- Turns the rise of a recorder's pin into a rearward push that frees both reel brakes of a tape cassette.
- Datum: the lever's own axis, which lies across the cassette; y toward the door, z up.
- Bearings: two open-topped pockets, 2.9 mm wide and 11.6 mm apart at their outer ends; the cheeks' inner faces are 8.6 mm apart. The floor is at z -1.5. Once the cassette is closed, ribs of its upper shell shut the pockets at z 1.5, and a stop on the same shell ends the foot's swing at 66 degrees.
- Pin: 3 mm across, centred at y 7.5, rising through the floor. The brakes must be free after 5 mm, and the pin then rises on.
- Brake tails: front faces at y -3, from z -0.7 to 6, on both sides of the middle. They must move back 2 mm; about 5 mm is their limit.
- Light springs on the tails must return the lever. Dry running.
- A pen may push with 30 N.
- 10 million a year.

Sliding contact without grease points to acetal. The profile is constant across its 8 mm width, so the mould draws it along the axle, with draft both ways from the middle.

The foot is 1.6 mm thick and 10.5 mm long, and lies on the floor over the pin. At 66 degrees of swing its end stands at 10.5 cos 66° + 1.5 sin 66° = 5.6 mm, inside the pin's flank at 6 mm, so the pin slides past and can rise on.

A curved horn, 1.6 mm thick on a 6.3 mm radius, pushes the tails. A straight one would let the contact sink toward the axle late in the stroke, where the tails could no longer turn the lever back.

The axle is 2.6 mm across and 11 mm long. It drops into the pockets with 0.3 mm of play across and 0.6 mm along.

CAD program (FreeCAD, mm):

```python
"""Release lever. Here the axle lies along z, with x toward the door and y up: the brief's y and z."""

import math
import FreeCAD as App
import Part
from FreeCAD import Vector

WALL = 1.5
DRAFT = 0.6
PLAY = 0.3
LEVER_Z = 3
LEVER_W = 8
LEVER_FOOT = 10.5
AXLE_D = 2.6
HORN_CENTRE, HORN_R, HORN_FROM, HORN_ARC = (3.8, 2.4), 6.3, 166, -52  # curved, so that the brake tails always bear above the axle and can push it back
ARM = 1.6
CHEEK_X = LEVER_W / 2 + PLAY + WALL / 2

HALF = LEVER_W / 2
LEAN = HALF * math.tan(math.radians(DRAFT))  # what the mould's draft takes off each side at the lever's flanks

# Cross-section of an arm, widest at the parting plane
ARM_SECTION = [
    Vector(0, -ARM / 2, 0),
    Vector(0, -ARM / 2 + LEAN, -HALF),
    Vector(0, ARM / 2 - LEAN, -HALF),
    Vector(0, ARM / 2, 0),
    Vector(0, ARM / 2 - LEAN, HALF),
    Vector(0, -ARM / 2 + LEAN, HALF),
]


def polygon_face(points):
    """The flat face inside a closed polygon."""
    return Part.Face(Part.makePolygon(points + points[:1]))


def on_horn(radius, angle, z, ahead=0):
    """A point at height z and at an angle about the horn's centre, moved ahead along the tangent."""
    a = math.radians(angle)
    return Vector(
        HORN_CENTRE[0] + radius * math.cos(a) + ahead * math.sin(a),
        HORN_CENTRE[1] + radius * math.sin(a) - ahead * math.cos(a),
        z,
    )


def horn_outline(z, width):
    """The round-ended outline of the horn at height z."""
    r = width / 2
    start, middle, end = HORN_FROM, HORN_FROM + HORN_ARC / 2, HORN_FROM + HORN_ARC
    outer_start, outer_end = on_horn(HORN_R + r, start, z), on_horn(HORN_R + r, end, z)
    inner_start, inner_end = on_horn(HORN_R - r, start, z), on_horn(HORN_R - r, end, z)
    arcs = [
        Part.Arc(outer_start, on_horn(HORN_R + r, middle, z), outer_end),
        Part.Arc(outer_end, on_horn(HORN_R, end, z, r), inner_end),
        Part.Arc(inner_end, on_horn(HORN_R - r, middle, z), inner_start),
        Part.Arc(inner_start, on_horn(HORN_R, start, z, -r), outer_start),
    ]
    return Part.Wire([arc.toShape() for arc in arcs])


sole = WALL - LEVER_Z

hub = polygon_face([
    Vector(0, 0, -HALF),
    Vector(-sole - LEAN, 0, -HALF),
    Vector(-sole, 0, 0),
    Vector(-sole - LEAN, 0, HALF),
    Vector(0, 0, HALF),
]).revolve(Vector(0, 0, 0), Vector(0, 0, 1), 360)

foot_plan = polygon_face([
    Vector(0, -LEVER_Z, -HALF),
    Vector(LEVER_FOOT - LEAN, -LEVER_Z, -HALF),
    Vector(LEVER_FOOT, -LEVER_Z, 0),
    Vector(LEVER_FOOT - LEAN, -LEVER_Z, HALF),
    Vector(0, -LEVER_Z, HALF),
]).extrude(Vector(0, 2 * LEVER_Z, 0))
foot = polygon_face(ARM_SECTION).extrude(Vector(LEVER_FOOT, 0, 0))
foot.translate(Vector(0, sole + ARM / 2, 0))
foot = foot.common(foot_plan)

# Straight bar from the axle to the start of the horn
bar_end = on_horn(HORN_R, HORN_FROM, 0)
bar = polygon_face(ARM_SECTION).extrude(Vector(bar_end.Length, 0, 0))
bar.rotate(Vector(0, 0, 0), Vector(0, 0, 1), math.degrees(math.atan2(bar_end.y, bar_end.x)))

horn = Part.makeLoft(
    [
        horn_outline(-HALF, ARM - 2 * LEAN),
        horn_outline(0, ARM),
        horn_outline(HALF, ARM - 2 * LEAN),
    ],
    True,
    True,
)

axle_half = CHEEK_X - PLAY + WALL / 2
axle = Part.makeCylinder(AXLE_D / 2, 2 * axle_half, Vector(0, 0, -axle_half))

result = hub.fuse(foot).fuse(bar).fuse(horn).fuse(axle).removeSplitter()
Part.show(result)
```
